This is the uppermost plate of a weight stack. It is always lifted, guides the selector rod and forms part of the lightest load.

Datum: centre of its underside, which rests on a plate 254 × 118 mm, measured over its bowed sides.

- Two guide rods, 19.05 mm in diameter, stand 62.5 mm either side of the centre along the length. Each runs in a bush pressed in from above: 25 mm seat diameter, 25 mm long below the flange, 31 mm flange 2 mm thick, 19.3 mm bore through both.
- The selector rod, 19.05 mm in diameter, passes down the centre and hangs 505 mm below. It has a 10.5 mm cross hole, 14 mm up, through which it is fixed to the plate.
- The rod's tip must stay within 12 mm of centre when it swings free.
- Provide a place to park the 9.5 mm selector pin.
- Mass: no more than 4.5 kg.
- It lands on the stack at every repetition.
- 2,400 a year.

Keeping the rod's tip near centre takes a long hole for the rod, while the mass limit rules out a full block. So a 32 mm slab carries a boss for the rod, 55 mm high, and two towers, 70 mm high, with the bushes in their tops.

Play in a bush tilts the plate by 0.25 / 27, and the rod leans by 0.45 / 55 in its 19.5 mm hole. Together they move the tip about 10 mm, within the 12 allowed.

Sand-cast iron suits the shape and the knocks. The sides have 7° of draft, and the volume of roughly 500 cm³ weighs about 3.6 kg. The holes are drilled, reamed and tapped from solid on a mill, because cored ones wouldn't line up.

An M10 screw crosses the plate and the rod 14 mm up. Its head sits in a 19 mm flat-bottomed seat, since the cast side slopes, and its thread is in the far wall. An 11 mm cross hole, 40 mm off centre, parks the pin.

CAD program (FreeCAD, mm):

```python
"""Top plate."""

import math

import FreeCAD as App
import Part
from FreeCAD import Vector

ROD_PITCH = 125
ROD_HOLE = 19.5
GUIDE_D = 25
TOP_L, TOP_W, TOP_BULGE, TOP_SLAB, TOP_H, TOP_BOSS_H, TOP_DRAFT = 184, 54, (10, 6), 32, 70, 55, 7
CROSS_SCREW_Z, CROSS_SCREW_X, CROSS_SCREW_SEAT, PARK_Y, PARK_HOLE = 14, 25, 19, -40, 11
SELECTOR_HOLE = 10.5


def bulged(width, length, bulge, corner, inset=0.0):
    """A rectangle whose long sides and ends bow outward."""
    x, y = width / 2, length / 2
    side_r = (y**2 + bulge[0] ** 2) / (2 * bulge[0])
    end_r = (x**2 + bulge[1] ** 2) / (2 * bulge[1])
    side_c = Vector(x + bulge[0] - side_r, 0, 0)
    end_c = Vector(0, y + bulge[1] - end_r, 0)

    # the corner's centre lies one corner radius inside both arcs
    a, b = side_r - corner, end_r - corner
    line = end_c - side_c
    angle = math.atan2(line.y, line.x)
    angle += math.acos((line.Length**2 + a**2 - b**2) / (2 * line.Length * a))
    to_side = Vector(math.cos(angle), math.sin(angle), 0)
    corner_c = side_c + to_side * a
    to_end = (corner_c - end_c) * (1 / b)
    to_mid = (to_side + to_end).normalize()

    p = corner_c + to_side * (corner - inset)
    m = corner_c + to_mid * (corner - inset)
    q = corner_c + to_end * (corner - inset)
    edges = []
    for s in (1, -1):
        for points in (
            ((p.x, -p.y), (x + bulge[0] - inset, 0), (p.x, p.y)),
            ((p.x, p.y), (m.x, m.y), (q.x, q.y)),
            ((q.x, q.y), (0, y + bulge[1] - inset), (-q.x, q.y)),
            ((-q.x, q.y), (-m.x, m.y), (-p.x, p.y)),
        ):
            edges.append(Part.Arc(*[Vector(s * u, s * v, 0) for u, v in points]).toShape())
    return Part.Wire(edges)


def slot(length, width):
    """A round-ended slot along Y."""
    r = width / 2
    y = length / 2 - r
    return Part.Wire([
        Part.LineSegment(Vector(r, -y, 0), Vector(r, y, 0)).toShape(),
        Part.Arc(Vector(r, y, 0), Vector(0, y + r, 0), Vector(-r, y, 0)).toShape(),
        Part.LineSegment(Vector(-r, y, 0), Vector(-r, -y, 0)).toShape(),
        Part.Arc(Vector(-r, -y, 0), Vector(0, -y - r, 0), Vector(r, -y, 0)).toShape(),
    ])


def draft_inset(height):
    """How far a drafted wall leans in over a height."""
    return height * math.tan(math.radians(TOP_DRAFT))


def drafted(bottom, top, height):
    """A solid with straight walls from the bottom wire to the top wire."""
    return Part.makeLoft([bottom, top.translated(Vector(0, 0, height))], True, True)


def top_plate_casting():
    """A slab with a boss and two guide towers, trimmed to one drafted outline, with a label pad on each side."""
    pad_h = TOP_SLAB - 2
    pads = drafted(
        bulged(TOP_W + 2.4, TOP_L, TOP_BULGE, 10),
        bulged(TOP_W + 2.4, TOP_L, TOP_BULGE, 10, draft_inset(pad_h)),
        pad_h,
    ).common(Part.makeBox(TOP_L, 28, 2 * TOP_H, Vector(-TOP_L / 2, 40 - 14, -TOP_H)))

    tower_h = TOP_H - TOP_SLAB
    lean = 2 * draft_inset(tower_h)
    tower = drafted(
        slot(ROD_PITCH + 58, 58),
        slot(ROD_PITCH + 58 - lean, 58 - lean),
        tower_h,
    )
    towers = [tower.translated(Vector(0, y, TOP_SLAB)) for y in (-ROD_PITCH, ROD_PITCH)]
    boss = Part.makeCone(23, 20, TOP_BOSS_H - TOP_SLAB, Vector(0, 0, TOP_SLAB))
    outline = drafted(
        bulged(TOP_W, TOP_L, TOP_BULGE, 10),
        bulged(TOP_W, TOP_L, TOP_BULGE, 10, draft_inset(TOP_H)),
        TOP_H,
    )

    slab = Part.makeBox(3 * TOP_L, 3 * TOP_L, TOP_SLAB, Vector(-1.5 * TOP_L, -1.5 * TOP_L, 0))
    body = slab.multiFuse(towers + [boss]).removeSplitter().Solids[0]
    roots = [
        e for e in body.Edges
        if abs(e.CenterOfMass.z - TOP_SLAB) < 0.1 and e.Length < TOP_L
    ]
    return body.makeFillet(4, roots).common(outline).fuse(pads).removeSplitter()


plate = top_plate_casting()
for y, d in ((0, ROD_HOLE), (-ROD_PITCH / 2, GUIDE_D), (ROD_PITCH / 2, GUIDE_D)):
    plate = plate.cut(Part.makeCylinder(d / 2, TOP_H + 2, Vector(0, y, -1)))

# parks the selector pin
plate = plate.cut(
    Part.makeCylinder(PARK_HOLE / 2, 2 * TOP_W, Vector(-TOP_W, PARK_Y, CROSS_SCREW_Z), Vector(1, 0, 0))
)
# M10
plate = plate.cut(Part.makeCylinder(5, 2 * TOP_W, Vector(-TOP_W, 0, CROSS_SCREW_Z), Vector(1, 0, 0)))

for x, d in ((0, SELECTOR_HOLE), (CROSS_SCREW_X, CROSS_SCREW_SEAT)):
    plate = plate.cut(Part.makeCylinder(d / 2, TOP_W, Vector(x, 0, CROSS_SCREW_Z), Vector(1, 0, 0)))

result = plate.removeSplitter()
Part.show(result)
```
